When its latch is released, a tray's front lever should swing out by itself, through 45 degrees, and stay out. This spring does that.

It sits round the lever's 7 mm hub, in a space 4.4 mm high between the lever's ribs and the head's roof. From the pivot axis, with the lever shut, the lever offers a wall 4.6 mm in front, from 5 to 10 mm left. The head offers the end of a rib 4.6 mm behind, from 5.5 to 7.5 mm left. The spring pushes the two apart.

We want at least 10 N mm with the lever fully open, and at most 50 N mm shut, so that it adds little to the closing force. Indoor air, about 200 cycles, 200,000 pieces a year.

A torsion spring fits the flat space round the hub and needs no fixing of its own. I have it coiled from 0.8 mm stainless spring wire. In place, with the lever shut, it has 3.5 turns on a mean diameter of 8.4 mm. That leaves 7.6 mm inside for the 7 mm hub and makes the coil just under 4 mm high.

The rate is 190,000 x 0.8⁴/(10.8 x 8.4 x 3.5) = 245 N mm a turn, or 0.68 N mm a degree. Wound up by 65 degrees with the lever shut, it gives 44 N mm; 45 degrees later it still gives about 14.

Both legs leave the coil at a tangent and point left. They are 10 mm long for the lever's wall and 14 mm for the head's rib, so each reaches its seat. Bending stress shut is 32 x 44/(π x 0.8³), about 880 MPa, which hard spring wire bears.

The model shows the spring wound up, as it sits with the lever shut. Coiled to that shape, it would not push at all. It must be coiled with 65 degrees less: 3.32 turns on a mean diameter of 8.86 mm, with the legs spread 65 degrees apart.

The model, in FreeCAD:

```python
"""Opening spring, wound up as it sits with the lever shut.

Z is the pivot axis, with z = 0 at the middle of the lever leg's wire. Left is -Y and the front is +X.
"""

import FreeCAD as App
import Part
from FreeCAD import Vector

WIRE, WIND_R, WIND_PITCH = 0.8, 4.2, 0.9
WIND_ANGLE = 3.5 * 360
LEVER_LEG, HEAD_LEG = 10, 14
WIND_HEIGHT = WIND_PITCH * WIND_ANGLE / 360

coil = Part.makeHelix(WIND_PITCH, WIND_HEIGHT, WIND_R).Edges[0]
start, end = coil.valueAt(coil.FirstParameter), coil.valueAt(coil.LastParameter)

# the half turn left over points the head leg the same way as the lever leg
lever_leg = Part.LineSegment(start - Vector(0, LEVER_LEG, 0), start).toShape()
head_leg = Part.LineSegment(end, end - Vector(0, HEAD_LEG, 0)).toShape()
wire = Part.Wire([lever_leg, coil, head_leg])

profile = Part.Wire([Part.Circle(Vector(WIND_R, -LEVER_LEG, 0), Vector(0, 1, 0), WIRE / 2).toShape()])
result = wire.makePipeShell([profile], True, False)
Part.show(result)
```
